Design the running rail for an overhead robot carriage. Rails line both sides of a 4,500 mm beam, end to end. Our milling tables take 1 m.

Take the rail's mounting face and mid-height as datums.
- Behind it is a ground pad with M10 threads every 100 mm at mid-height, the first 50 mm from the beam's end.
- A ground ledge supports its underside over the first 3.2 mm from the mounting face.
- Rollers of 35 mm diameter run above and below it, with axes 79 mm apart. They touch the outer 17.5 mm of its thickness.
- A side roller runs on the outer face, from 6 to 24 mm below mid-height. Its eccentric stud sets it to a face 24.5 to 25.5 mm from the mounting face.

One roller presses with up to 6.5 kN, at 1.5 m/s, in metal dust. We need 1,500 rails a year.

Roller pressure decides the steel. With 6.5 kN on 17.5 mm of a 35 mm roller, the contact stress is 0.418 × √(6,500 × 210,000 / (17.5 × 17.5)) = 882 MPa. Beside a counterbore the side roller bears on only 13 mm, and the stress rises to 0.418 × √(6,500 × 210,000 / (17.5 × 13)) = 1,024 MPa. Soft C45 would dent, so the bar is milled, hardened and ground.

The roller axes give a height of 79 − 35 = 44 mm. The thickness of 25 mm meets the side roller in the middle of its range, and leaves 4.3 mm between rollers and ledge. Five lengths of 900 mm fill the beam and fit the machines.

Nine M10 screws sit in 11 mm counterbores, 1 mm below the face, with 14 mm of steel under each head. The counterbores reach 9 mm below mid-height, so the side roller keeps an unbroken band 13 mm wide.

At each end the upper, lower and outer faces have a bevel 0.5 mm long and 0.3 mm deep. Across two of them a roller sinks only 1² / (8 × 17.5) = 0.007 mm. The outer face needs its bevels too: with square ends, the side roller would strike a corner wherever one rail stands proud of the next.

The part in CadQuery (millimetres):

```python
"""Guide rail."""

import cadquery as cq

RAIL_L = 900
RAIL_T = 25
RAIL_H = 44
RAIL_PITCH = 100
RAIL_RAMP = (0.5, 0.3)
CLEARANCE = {3: 3.4, 4: 4.5, 5: 5.5, 6: 6.6, 8: 9, 10: 11, 16: 18}
COUNTERBORE = {3: 6, 4: 8, 5: 10, 6: 11, 8: 14, 10: 18, 16: 34}


def rail_end(side):
    """The upper and lower faces end in a bevel so short that a roller bridges the joint."""
    x, z, (run, drop) = RAIL_L / 2, RAIL_H / 2, RAIL_RAMP
    return [(side * u, side * v) for u, v in ((x - run, -z), (x, drop - z), (x, z - drop), (x - run, z))]


def outer_bevel(side):
    """The corner cut off one end of the outer face, so that the side roller bridges the joint too."""
    x, (run, drop) = RAIL_L / 2, RAIL_RAMP
    return [(side * (x - run), -RAIL_T), (side * x, -RAIL_T), (side * x, drop - RAIL_T)]


rail = cq.Workplane("XZ").polyline(rail_end(1) + rail_end(-1)).close().extrude(RAIL_T)
for side in (-1, 1):
    rail = rail.cut(cq.Workplane("XY").polyline(outer_bevel(side)).close().extrude(RAIL_H / 2, both=True))

result = (
    rail.copyWorkplane(cq.Workplane("XZ", origin=(0, -RAIL_T, 0)))
    .rarray(RAIL_PITCH, 1, RAIL_L // RAIL_PITCH, 1)
    .cboreHole(CLEARANCE[10], COUNTERBORE[10], 11)
)
```
